Three carbon rods of a drone's cage cross at a triangular node, and this part closes the node from above and grips them.
- Datum: the node's middle; z out of the cage.
- The node is an equilateral triangle, its sides 16 mm from the middle at 180°, −60° and 60°. Its top face is at z = 2.2.
- The rods are 1.8 mm thick and lie in open grooves 2.1 mm wide, parallel to the sides and 13 mm from the middle. Their axes are at z = −2.1 (180°), 0 (−60°) and 2.1 (60°). They cross 22.5 mm from the middle of each side.
- Two M2 screws run through the node at x = −5 and x = 11, y = 0.
- All three rods must be squeezed, whatever the tolerances.
- Load: 20 N pushing inward on the outer face.
- 100 a year.

The rods lie at three depths, so a flat lid would hold only the highest one. I give the lid a rib for each of the two deeper rods: 4.2 mm high for the lowest, 2.1 mm for the middle one. The flat underside, at z = 3, presses the third. The ribs are 1.6 mm wide to enter the 2.1 mm grooves, and 24 mm long, so they end 10 mm short of the crossings, where another rod passes over.

With the lid resting on the rods, its underside is 0.8 mm above the node's face, so the screws pull on the rods first. They can still close the joint solid: taken as the strip below, with a modulus of 1700 MPa, the plate bends by 0.8 mm under about 60 N, and an M2 screw can pull several hundred. So give each screw only half a turn once the lid rests on all three rods. At a pitch of 0.4 mm that draws the plate down by 0.2 mm and leaves 0.6 mm open.

The plate is 2 mm thick and follows the node's triangle, with its corners rounded by 1 mm. Taken as a strip 26 mm wide over a 26 mm span, less a screw hole, 20 N gives about 8 MPa, which nylon carries easily. Sintered PA12 suits ribs of two heights at this number, and it won't cut into the rods.

The model, in build123d:

```python
"""Upper node cover. Its ribs press the two deeper rods into their grooves, and its face the third."""

from build123d import *

M2_CLEAR = 2.4
ROD_D = 1.8
NODE_ROD_R, NODE_RIM, NODE_CUT = {"upper": 13, "lower": 11}, 3, 18.5  # from the node's middle to its rods, on to its sides; to its cut corners
NODE_STEP = 2.1
NODE_COVER_T = 2
NODE_RODS = {"side": (180, -1), "inner": (-60, 0), "outer": (60, 1)}  # the side of the node on which each rod lies, and its level
NODE_SCREWS = {"upper": [(-5, 0), (11, 0)], "lower": [(0, 0)]}
UP = (Align.CENTER, Align.CENTER, Align.MIN)


def block(x, y, z, mode=Mode.ADD):
    """A box between the given bounds, in the part that is being built."""
    with Locations((sum(x) / 2, sum(y) / 2, sum(z) / 2)):
        Box(abs(x[1] - x[0]), abs(y[1] - y[0]), abs(z[1] - z[0]), mode=mode)


def rounds(places, diameter, z0, z1, mode=Mode.ADD):
    """A cylinder along the z of each place, in the part that is being built."""
    with Locations(*places):
        with Locations((0, 0, z0)):
            Cylinder(diameter / 2, z1 - z0, align=UP, mode=mode)


def holes(places, diameter, z0, z1):
    rounds(places, diameter, z0, z1, Mode.SUBTRACT)


def node_outline(dome):
    with BuildSketch(mode=Mode.PRIVATE) as sketch:
        RegularPolygon(2 * (NODE_ROD_R[dome] + NODE_RIM), 3)
        if dome == "lower":
            RegularPolygon(2 * NODE_CUT, 3, rotation=60, mode=Mode.INTERSECT)
        fillet(sketch.vertices(), 1 if dome == "upper" else 2)
    return sketch.sketch


dome = "upper"

outline, r, face = node_outline(dome), NODE_ROD_R[dome], NODE_STEP + ROD_D / 2
with BuildPart() as cover:
    extrude(Pos(0, 0, face) * outline, NODE_COVER_T)
    for side, level in (NODE_RODS["side"], NODE_RODS["inner"]):
        with Locations(Rot(0, 0, side)):
            block((r - 0.8, r + 0.8), (-12, 12), (level * NODE_STEP + ROD_D / 2, face))
    if dome == "lower":  # a raised rim round the screw's head
        with BuildSketch(Plane.XY.offset(face + NODE_COVER_T)):
            RegularPolygon(r + 2.5, 3, rotation=60)
            RegularPolygon(r - 1.5, 3, rotation=60, mode=Mode.SUBTRACT)
        extrude(amount=1.5)
    holes(NODE_SCREWS[dome], M2_CLEAR, face, face + NODE_COVER_T)

result = cover.part
```
